- Carries one wheel's hub gearbox in a two-wheel drive module.
- Datum: the wheel's axle, 90 mm above the floor.
- Gearbox: neck 110 mm in diameter enters by 8 mm from outside; a 144 mm shoulder seats on the outer face, with six M8 threads on a 126 circle.
- Two upright side plates, inner faces 132 apart, one before and one behind the axle. Their ends lie flush with this part's outer face. Each has holes for M8 screws 46 above and 46 below axle height, and a 6 mm dowel 62 above it.
- Loads: 2.9 kN from the wheel, 50 mm outboard of this part's middle; 140 N·m of drive torque at peak.
- The two side plates must stay parallel to the axle.
- 480 a year, four per machine.

This part turns a round gearbox seat into two flat, square joints. A block of 16 mm S355, 132 × 148, does that with little machining. It is laser-cut, then the seat is bored to 110.05 mm and both upright edges are faced.

The side plates screw into those edges. An M8 thread in a 16 mm edge leaves 4 mm of steel on each side, and the threads run 16 mm deep. At 46 mm above and below the axle they lie beside the bore, where there is room for them. At axle height only 11 mm is left between bore and edge.

One dowel per edge sets the height, and the screws clamp the joint. Torque is no difficulty: 140 N·m over 132 mm puts 1.1 kN on each edge.

The gearbox's shoulder is wider than this part and reaches 6 mm over the end of each side plate. Flush ends touch it with no gap, so a plate cut slightly long keeps the joint from going together. The side plates' designer is therefore asked to take 0.5 mm off each end and to leave the holes where they are, so that the plates end 0.5 mm behind this part's outer face.

The lower edge stays 16 mm above the floor, and its corners are clipped 24 × 14.

The part in build123d (millimetres):

```python
"""Cheek. The origin lies on the wheel's axle, in the inner face; x runs toward a side plate, y up and z outward to the wheel."""

import math
from build123d import *

NECK_D = 110
SHOULDER_PCD = 126
CHEEK_T = 16
CHEEK_W = 132
CHEEK_H = 148
CHEEK_SCREW = 46
CHEEK_CLIP = (24, 14)
CHEEK_DOWEL = 62
PLAY, LEAD_IN = 0.05, 0.6  # added to the neck's diameter for its bore; the chamfer of each seat
CLEAR = {3: 3.4, 4: 4.5, 5: 5.5, 6: 6.6, 8: 9, 10: 11, 12: 13.5}  # ISO 273
PITCH = {3: 0.5, 4: 0.7, 5: 0.8, 6: 1, 8: 1.25, 10: 1.5, 12: 1.75, 16: 2}
DOWN = (Align.CENTER, Align.CENTER, Align.MAX)
SIDES = (-1, 1)


def polar(r, angle):
    return r * math.cos(math.radians(angle)), r * math.sin(math.radians(angle))


def ring(pcd, count, start=0):
    return [polar(pcd / 2, start + i * 360 / count) for i in range(count)]


def level(z):
    return Plane.XY.offset(z)


def holes(plane, spots, d, depth):
    """Holes from the plane into the piece that is being built."""
    with Locations(plane), Locations(*spots):
        Cylinder(d / 2, depth, align=DOWN, mode=Mode.SUBTRACT)


def seats(plane, spots, d, depth):
    """Reamed or bored holes with a lead-in."""
    holes(plane, spots, d, depth)
    with Locations(plane), Locations(*spots):
        Cone(d / 2, d / 2 + LEAD_IN, LEAD_IN, align=DOWN, mode=Mode.SUBTRACT)


def blind_threads(plane, spots, size, depth):
    """Tapped holes, drilled three pitches deeper."""
    holes(plane, spots, size, depth)
    holes(plane, spots, round(size - PITCH[size], 1), depth + 3 * PITCH[size])


def outline(*corners):
    """A polygon; a corner (x, y, r) is rounded."""
    with BuildSketch() as sketch:
        Polygon(*[c[:2] for c in corners], align=None)
        for x, y, r in (c for c in corners if len(c) == 3):
            fillet(sketch.vertices().sort_by_distance((x, y, 0))[0], r)
    face = sketch.face()
    return face if face.normal_at().Z > 0 else -face


def sweep_z(section, z0, z1, mode=Mode.ADD):
    extrude(level(z0) * section, z1 - z0, dir=(0, 0, 1), mode=mode)


def flipped(path, side):
    """The path on the given side of x = 0; for -1 it is mirrored and its order reversed."""
    return [(side * p[0], *p[1:]) for p in path][::side]


def mirrored(half):
    """A path or outline, completed by its mirror image in x = 0."""
    return half + flipped(half, -1)


x, y, top = CHEEK_W / 2, CHEEK_H / 2, level(CHEEK_T)
with BuildPart() as cheek:
    sweep_z(outline(*mirrored([(x - CHEEK_CLIP[0], -y), (x, CHEEK_CLIP[1] - y), (x, y)])), 0, CHEEK_T)
    seats(top, [(0, 0)], NECK_D + PLAY, CHEEK_T)
    holes(top, ring(SHOULDER_PCD, 6, 30), CLEAR[8], CHEEK_T)
    for s in SIDES:
        edge = Plane((s * x, 0, CHEEK_T / 2), (0, 1, 0), (s, 0, 0))
        blind_threads(edge, [(i * CHEEK_SCREW, 0) for i in SIDES], 8, 16)
        seats(edge, [(CHEEK_DOWEL, 0)], 6, 14)

result = cheek.part
```
